A coil saddle is a V made of two hollow welded wedges, bolted to a steel deck. This is the wedge's foot, and the last plate to be welded on. Measure u from the V's middle and x from the saddle's centre, in mm.

- Six 10 mm ribs stand on it at x = ±220, ±660 and ±1100, from u = 95 to 840.
- The back wall's outer face is at u = 855. The sloping plate meets the foot at u = 79, and its end leans out to u = 74 above it.
- The deck has M16 threads at x = ±340 and ±1020, in rows at u = 156 and u = 875.
- The saddle is 2240 wide. The deck ends at x = ±1150 and u = 1110.
- In a hard stop the wedge presses down with 101 kN and pushes outward with 41 kN.
- 160 a year.

Because this plate closes the wedge, nobody can weld the four inner ribs from inside. Eight slots of 80 × 10 mm over those ribs, at u = 300 and 650, take plug welds from below, which are ground flush because this face bears on the deck. The outer ribs stand 15 mm in from the open ends and need none.

The plate runs from u = 60 to 895. That leaves a 40 mm lip behind the wall for the outer bolts, whose 18 mm slots are open at the edge. The inner row gets round 18 mm holes, which fix the position. Eight bolts share 41 kN, about 5 kN each, so clamping friction holds the wedge.

The foot lies flat on the deck and the ribs pass the load straight through, so 10 mm of S235 is enough. All openings are cut with the outline.

The model, in OpenSCAD:

```openscad
// Wedge base.

$fn = 96;

RIB_PITCH = 440;
SADDLE_W = 2240;
SADDLE_U = 855;
SLOPE = 22;
SHOULDER_U = 522;
BASE_T = 10;
BASE_U = 60;
BASE_LIP = 40;
WEDGE_RIB_XS = [for (k = [0:5]) RIB_PITCH * (k - 2.5)];
SADDLE_BOLT_XS = [-1020, -340, 340, 1020];
ACCESS_S = 395;
PLUG_SLOT = [80, 10];  // plug welds from the base to the ribs
PLUG_SLOT_US = [300, 650];
SADDLE_BOLT_US = [round(SHOULDER_U - ACCESS_S * cos(SLOPE)), SADDLE_U + BASE_LIP / 2];
CLEAR_M16 = 18;

inner = SADDLE_BOLT_US[0];
outer = SADDLE_BOLT_US[1];

// Slot along y, centred, with its centres the given distance apart
module slot(centres, d) {
    hull()
        for (y = [-centres / 2, centres / 2])
            translate([0, y]) circle(d = d);
}

linear_extrude(BASE_T)
    difference() {
        translate([-SADDLE_W / 2, BASE_U])
            square([SADDLE_W, SADDLE_U + BASE_LIP - BASE_U]);

        // Bolt slots, open at the lip, and bolt holes
        for (x = SADDLE_BOLT_XS) {
            translate([x, outer + BASE_LIP / 2]) slot(BASE_LIP, CLEAR_M16);
            translate([x, inner]) circle(d = CLEAR_M16);
        }

        // Plug weld slots over the inner ribs
        for (k = [1:4], u = PLUG_SLOT_US)
            translate([WEDGE_RIB_XS[k], u])
                slot(PLUG_SLOT[0] - PLUG_SLOT[1], PLUG_SLOT[1]);
    }
```
